The front end of a rotating gear case carries the output shaft and turns in a fixed bronze bush. Depths are from the servo's mounting face, positive rearward.

- Bush: bore 25.40 mm, which closes about 0.03 mm when pressed in; depth −3 to 4.2. A 0.3 mm thrust shim lies behind it, and 0.1 mm of end play is wanted.
- Output bearings: 22 mm outside, depth −5.5 to 0.5, and 19 mm outside, depth 4.3 to 9.3. A spacer 3.8 mm long sits between their inner rings, which must close first. The largest inner ring is 13.8 mm.
- Ring gear behind: seat bore 26.0 mm, depth 5.6 to 9.5, face 31 mm across. The gear's torque doesn't pass through this piece.

Bearing loads reach 1,930 N front and 1,350 N rear when the pilot overpowers the servo. The front end is open to dew and dust. Quantity: 4,000 a year.

Two bearing seats, a running journal and a gear spigot must share one axis, so this is a turned piece with all four ground. The exposed front calls for stainless; 303 cuts well.

The journal is 25.33 mm: the bush's 25.40, less 0.03 for its closing and 0.04 to run. A 31 mm flange, 1 mm thick, starts at depth 4.6. That leaves room for the shim and 0.1 mm of play, and gives the ring gear a face to seat on. The 26.04 mm spigot presses into the gear's 26.0 mm bore.

The bearings are bonded, so the front seat is 22.025 mm. The rear seat is 19.045 mm, because the gear's press closes it by about 0.02. Between them a rib with a 17 mm bore clears the inner rings. It is 3.7 mm wide, 0.1 less than the spacer, so the inner rings close before the outer ones pinch the rib.

The part in FreeCAD (millimetres):

```python
"""Case nose."""

import FreeCAD as App
import Part
from FreeCAD import Vector

PRESS = 0.03
SPIGOT_PRESS = 0.04
BOND = 0.025
RUNNING = 0.04
END_PLAY = 0.1
EDGE = 0.3
PLATE_T = 3.0
FRONT_BEARING = (10, 22, 6, 13.8)
OUTPUT_BEARING = (10, 19, 5, 12.9)
NOSE_Z = -5.5
NOSE_D = 25.4
NOSE_FLANGE_D = 31.0
NOSE_RIB_D = 17.0
SPACER_L = 3.8
BUSH_FLANGE_T = 1.2
SHIM_T = 0.3
FRONT_BEARING_Z = NOSE_Z
SPACER_Z = FRONT_BEARING_Z + FRONT_BEARING[2]
NOSE_RIB_Z = SPACER_Z + END_PLAY  # the inner rings close on their spacer before the outer ones can pinch the rib
BACK_BEARING_Z = SPACER_Z + SPACER_L
NOSE_END = BACK_BEARING_Z + OUTPUT_BEARING[2]
BUSH_END = PLATE_T + BUSH_FLANGE_T
THRUST_Z = BUSH_END + SHIM_T + END_PLAY
RING_Z = THRUST_Z + 1.0
RING_SEAT_D = 26.0
NOSE_JOURNAL = NOSE_D - RUNNING - PRESS  # the bush closes a little as it is pressed in
RING_SPIGOT_D = RING_SEAT_D + SPIGOT_PRESS
NOSE_OUT = [(NOSE_JOURNAL, NOSE_Z, EDGE), (NOSE_JOURNAL, THRUST_Z), (NOSE_FLANGE_D, THRUST_Z), (NOSE_FLANGE_D, RING_Z), (RING_SPIGOT_D, RING_Z), (RING_SPIGOT_D, NOSE_END, 0.4)]
FRONT_SEAT_D, BACK_SEAT_D = FRONT_BEARING[1] + BOND, OUTPUT_BEARING[1] + BOND + SPIGOT_PRESS / 2  # the ring gear's press closes the rear seat by half its interference
NOSE_IN = [(FRONT_SEAT_D, NOSE_Z, EDGE), (FRONT_SEAT_D, NOSE_RIB_Z), (NOSE_RIB_D, NOSE_RIB_Z), (NOSE_RIB_D, BACK_BEARING_Z), (BACK_SEAT_D, BACK_BEARING_Z), (BACK_SEAT_D, NOSE_END, 0.4)]


def contour(steps, inside=False):
    """Points in the XZ plane along a turned contour, with its chamfers worked in."""
    out = []
    for k, (d, z, *cut) in enumerate(steps):
        here, face = Vector(d / 2, 0, z), Vector(d / 2 + (1 if inside else -1), 0, z)
        before = Vector(steps[k - 1][0] / 2, 0, steps[k - 1][1]) if k else face
        after = Vector(steps[k + 1][0] / 2, 0, steps[k + 1][1]) if k + 1 < len(steps) else face
        out += [here + (end - here).normalize() * cut[0] for end in (before, after)] if cut else [here]
    return out


def section(outside, inside):
    """Half the section of a turned piece, to revolve about z."""
    points = contour(outside) + contour(inside, True)[::-1]
    return Part.Face(Part.makePolygon(points + points[:1]))


result = section(NOSE_OUT, NOSE_IN).revolve(Vector(0, 0, 0), Vector(0, 0, 1), 360)
Part.show(result)
```
